This tube is the body of a displacer that slides ±12.5 mm in an 87 mm cylinder, room-warm at one end and below 77 K at the other, and holds the gauze that stores heat between them. From its warm end, a cap screws in (M76x1.5 to 12.5 mm, sealed on a 77 mm seat) and reaches 16 mm; then come a 1.5 mm plate, 110 mm of gauze 74 mm across, and another plate. A 70 mm plug fills 137 to 174 mm, with two 5 mm radial pins at 159 mm. An 8 mm wide wear ring of 84 mm bore guides the cold half. Gas must leave the gauze sideways, always beneath a copper sleeve that starts at 114.5 mm at mid-stroke. Volume: 400 a year.

Heat must not run along the tube, so I turn it from cloth phenolic laminate. At about 0.3 W/m K, the 1,590 mm² section leaks about 1 W over 110 mm from room temperature to 77 K.

The gauze bore is 74 mm and ends in a 2 mm ledge at 129 mm, which stops the second plate. Between ledge and plug is an 8 mm space, and twelve 5 mm holes lead out of it at 133 mm. At the warm end of the stroke their edges are still 3.5 mm inside the copper.

From the ledge on, the outside drops from 86.6 to 85.8 mm. The 0.6 mm gap sends the gas close along the cold wall. Its area is 163 mm², less than the holes' 236 mm², so the holes do not throttle it.

The wear ring's groove lies at 114 mm, just on the warm side of the holes, with 5 mm of wall beneath. The warm mouth has a 20 degree lead-in for the cap's O-ring.

CAD program (CadQuery, mm):

```python
"""Displacer tube."""

import cadquery as cq

BORE = 87
CAP_Z = 367
SPIGOT_Z = 145
LEAD_IN = 0.6
LEAD_L = 1.7
UNDERCUT_W = 3
THROW, END_GAP = 12.5, 1
DOWEL_D = 5
DISPLACER_D, NOSE_D, PACK_D, PLUG_D, LID_T, WARM_LID_T = 86.6, 85.8, 74, 70, 4, 12
RING_BORE = 84
SEAL_W = 5
WEAR_W = 8
RING_PLAY = 0.1
DISPLACER_Z = SPIGOT_Z + END_GAP + THROW + WARM_LID_T + SEAL_W
DISPLACER_L = CAP_Z - END_GAP - THROW - LID_T - DISPLACER_Z
WARM_CAP_L = 16
CAP_SEAT_D = 77
CAP_SEAT = 5
CAP_THREAD = 76
CAP_THREAD_END = 12.5
SCREEN_T = 1.5
PACK_L = 110
LEDGE = WARM_CAP_L + 2 * SCREEN_T + PACK_L
OUTLET_D = 5
OUTLETS = 12
OUTLET_Z = LEDGE + 4
COLD_PIN_Z = DISPLACER_L - 15
COLD_WEAR_Z = LEDGE - 15
GLUED_HOLE = DOWEL_D + 0.1

profile = [
    (DISPLACER_D / 2, 0),
    (DISPLACER_D / 2, COLD_WEAR_Z),
    (RING_BORE / 2, COLD_WEAR_Z),
    (RING_BORE / 2, COLD_WEAR_Z + WEAR_W + RING_PLAY),
    (DISPLACER_D / 2, COLD_WEAR_Z + WEAR_W + RING_PLAY),
    (DISPLACER_D / 2, LEDGE),
    (NOSE_D / 2, LEDGE),  # the gap round the nose exchanges heat with the copper
    (NOSE_D / 2, DISPLACER_L),
    (PLUG_D / 2, DISPLACER_L),
    (PLUG_D / 2, LEDGE),
    (PACK_D / 2, LEDGE),
    (PACK_D / 2, CAP_THREAD_END + UNDERCUT_W),
    (CAP_THREAD / 2 + 0.25, CAP_THREAD_END + UNDERCUT_W),
    (CAP_THREAD / 2 + 0.25, CAP_THREAD_END),
    (CAP_THREAD / 2, CAP_THREAD_END),
    (CAP_THREAD / 2, CAP_SEAT),
    (CAP_SEAT_D / 2, CAP_SEAT),
    # A cone of 20 degrees, over which an O-ring enters the bore
    (CAP_SEAT_D / 2, LEAD_L),
    (CAP_SEAT_D / 2 + LEAD_IN, 0),
]
body = cq.Workplane("XZ").polyline(profile).close().revolve(360, (0, 0), (0, 1))

outlet_r = PLUG_D / 2 - 1
outlet = cq.Solid.makeCylinder(
    OUTLET_D / 2, BORE / 2 - outlet_r, cq.Vector(0, 0, 0), cq.Vector(1, 0, 0)
)
outlets = (
    cq.Workplane("XY", origin=(0, 0, OUTLET_Z))
    .polarArray(outlet_r, 0, 360, OUTLETS)
    .eachpoint(lambda loc: outlet.moved(loc))
)

# Two radial pins face each other
dowel_holes = (
    cq.Workplane("XZ", origin=(0, 0, COLD_PIN_Z))
    .circle(GLUED_HOLE / 2)
    .extrude(BORE / 2, both=True)
)

result = body.cut(outlets).cut(dowel_holes)
```
